Fume from a laser cutter's hopper leaves through a short neck, 150 in outside diameter, that slants down at 55° to the horizontal. The part wanted here takes over from the neck and leads the fume level to the rear, where the customer pushes on a hose of 150 bore. Taking the outer face of the rear panel as datum, the axes of neck and pipe meet 605 in front of it, and the panel has a 150.2 hole for the pipe. The hose needs about 50 of grip behind the panel. Flow is up to 800 m³/h of warm, dusty air at slight suction, and 300 are needed a year.

Hose and panel hole both ask for an outside diameter of 150, so I take welded S235 tube of that size with a 1.5 wall. Its bore of 147 passes 800 m³/h at 13 m/s. Steel can be welded to the neck and to the panel, which closes both joints against fume.

Welded tube of this size is ordinarily held to about ±0.75, so it can measure 150.75, which is 0.55 more than the panel's 150.2 hole. As drawn, the hole is too tight. I therefore ask the rear panel's designer to open it to 151.5, which must be done before the pipe is made. The largest tube then enters with 0.75 to spare, and the weld closes a gap of 0.75 all round a tube of exactly 150.

The duct turns through 55° where it meets the neck. Each tube is sawn at half of that, 27.5°, so the two cut ellipses match and need no separate elbow. Along its axis the pipe measures 655 from the knee to its free end, which leaves 50 behind the panel for the hose.

The free end is cut square and broken 0.3 inside and out, so that it doesn't cut the hose or a hand. The mitred end stays sharp for welding. Powder coat goes on afterwards.

The model, in CadQuery:

```python
"""Duct pipe."""

import math
import cadquery as cq

THIN = 1.5
DEPTH = 1760
POST = (60, 40, 3)
EDGE_BREAK = 0.3
BED_YS = (76, 1150)
HOPPER_Y = (BED_YS[0] + POST[1] / 2, BED_YS[1] - POST[1] / 2)
HOPPER_Z, OUTLET_Z, OUTLET_Y = 690, 495, (380, 850)  # front and rear slope 35 degrees
GRILLE_Y = 1035
DUCT, DUCT_WALL, DUCT_Z, DUCT_END = 150, 1.5, 495, DEPTH + 20

# The mouth stands in by what the sheets lean out below it.
DROP = HOPPER_Z - OUTLET_Z
LEAN = THIN * math.sin(math.atan2(DROP, HOPPER_Y[1] - OUTLET_Y[1])) + 0.05
MOUTH_Y = HOPPER_Y[1] - LEAN
SLOPE = math.atan2(DROP, MOUTH_Y - OUTLET_Y[1])  # of the hopper's rear plate

# The neck leaves the rear plate square and meets the duct at the knee.
START_Y = GRILLE_Y + THIN * math.sin(SLOPE)
START_Z = HOPPER_Z - (MOUTH_Y - GRILLE_Y) * math.tan(SLOPE) - THIN * math.cos(SLOPE)
NECK_LENGTH = (START_Z - DUCT_Z) / math.cos(SLOPE)
KNEE_Y = START_Y + NECK_LENGTH * math.sin(SLOPE)
DUCT_MITRE = (90 - math.degrees(SLOPE)) / 2


def duct(length, spigot=False):
    """Along z from the mitre at the knee."""
    below_mitre = (
        cq.Workplane("XY")
        .transformed(rotate=(DUCT_MITRE, 0, 0))
        .rect(3 * DUCT, 3 * DUCT)
        .extrude(-2 * DUCT)
    )
    part = (
        cq.Workplane("XY", origin=(0, 0, -DUCT))
        .circle(DUCT / 2)
        .circle(DUCT / 2 - DUCT_WALL)
        .extrude(DUCT + length)
        .cut(below_mitre)
    )
    if spigot:  # the hose's end is deburred by hand, inside and out, with no program
        part = part.faces(">Z").edges().chamfer(EDGE_BREAK)
    return part


result = duct(DUCT_END - KNEE_Y, spigot=True)
```
